The rod of a small linear actuator moves a lift lever but runs beside it. This part holds the rod's eye at its distance from the lever and lets it turn. Distances are from the lever's outer face.

- Lever: its end is rounded to a 14 mm radius about an 8.2 mm hole.
- Rod: 20 mm thick, centred at 24 mm, with a 12.2 mm cross hole. It needs 0.5 mm of play on each side.
- An M8 class 8.8 screw runs through everything, with a washer outside the eye, tightened to about 16.5 kN.
- Load: up to 2,500 N across the screw when the actuator stalls. The joint must not gape.
- The eye turns slowly through part of a turn, outdoors.
- Quantity: 1,000 a year.

A stalled actuator tries to tip this part off the lever with 2,500 x 24 = 60 N m, and only the screw's tension holds it down. A ring stays shut up to tension x (D² + d²) / 8D. With the 8.5 mm bore, a 16 mm foot would gape at 42 N m; a flat 28 mm foot, as wide as the lever's end, would hold to 63 N m. That leaves too little to spare: a torque wrench can leave the tension a quarter low, and a flat foot then gapes at 47 N m. Since the foot can't grow, it has a recess underneath, 22 mm across and 0.5 mm deep, and bears only on its rim. With d = 22 mm it holds to 93 N m, and with the tension a quarter low still to 70 N m. The rim presses the lever with 16,500 / 236 = 70 MPa, and a stalled actuator adds 60,000 / 1,334 = 45 MPa at its edge, which a steel lever bears easily. The foot is 7 mm thick.

Above it the body is 16 mm across, up to a shoulder at 13.5 mm, 0.5 mm short of the eye. From there a 12 mm journal runs 21 mm, 1 mm more than the rod is thick, so the screw clamps the journal and the eye stays free.

It is a plain turned piece in 42CrMo4, bought as quenched and tempered bar, and zinc-plated. Free-cutting bar would turn faster, but is too weak for the journal. At the shoulder the class 8.8 screw presses it with 16,500 / 56.3 = 293 MPa, and a stalled actuator adds 2,500 x 10.5 / 127 = 207 MPa of bending. That makes 500 MPa, and cold-drawn free-cutting bar of this size yields at about 375 MPa; the journal would shorten and slacken the screw. Quenched and tempered 42CrMo4 yields at 750 MPa. Steel of that strength is baked after plating, so that hydrogen from the bath can't crack it.

CAD program (FreeCAD, mm):

```python
"""Eye spacer. Stands on the lever; the actuator's rod turns on its thin end."""

import FreeCAD as App
import Part
from FreeCAD import Vector

lever_t = 10
lever_y = 258
lever_end_r = 14
play = 0.5
actuator_y = 292
rod_d = 20
sleeve_d = 12
sleeve_bore = 8.5
eye_sleeve_l = rod_d + 2 * play
eye_spacer_d, eye_spacer_l = 16, actuator_y - rod_d / 2 - play - lever_y - lever_t
eye_foot_d, eye_foot_l = 2 * lever_end_r, 7  # stays seated with its actuator stalled
eye_recess_d, eye_recess = 22, 0.5  # under the foot, which bears on its rim and so stays shut with the screw's tension a quarter low


def turned(profile):
    """A piece of revolution about z, from its (radius, z) corners."""
    points = [Vector(x, 0, z) for x, z in profile]
    face = Part.Face(Part.makePolygon(points + points[:1]))
    return face.revolve(Vector(0, 0, 0), Vector(0, 0, 1), 360)


# Of 42CrMo4, quenched and tempered; free-cutting bar would yield at the journal's shoulder
b, c, f, r, s, end = sleeve_bore / 2, eye_recess_d / 2, eye_foot_d / 2, eye_spacer_d / 2, sleeve_d / 2, eye_spacer_l + eye_sleeve_l

result = turned([(b, eye_recess), (c, eye_recess), (c, 0), (f, 0), (f, eye_foot_l), (r, eye_foot_l), (r, eye_spacer_l), (s, eye_spacer_l), (s, end - 0.3), (s - 0.3, end), (b, end)])
Part.show(result)
```
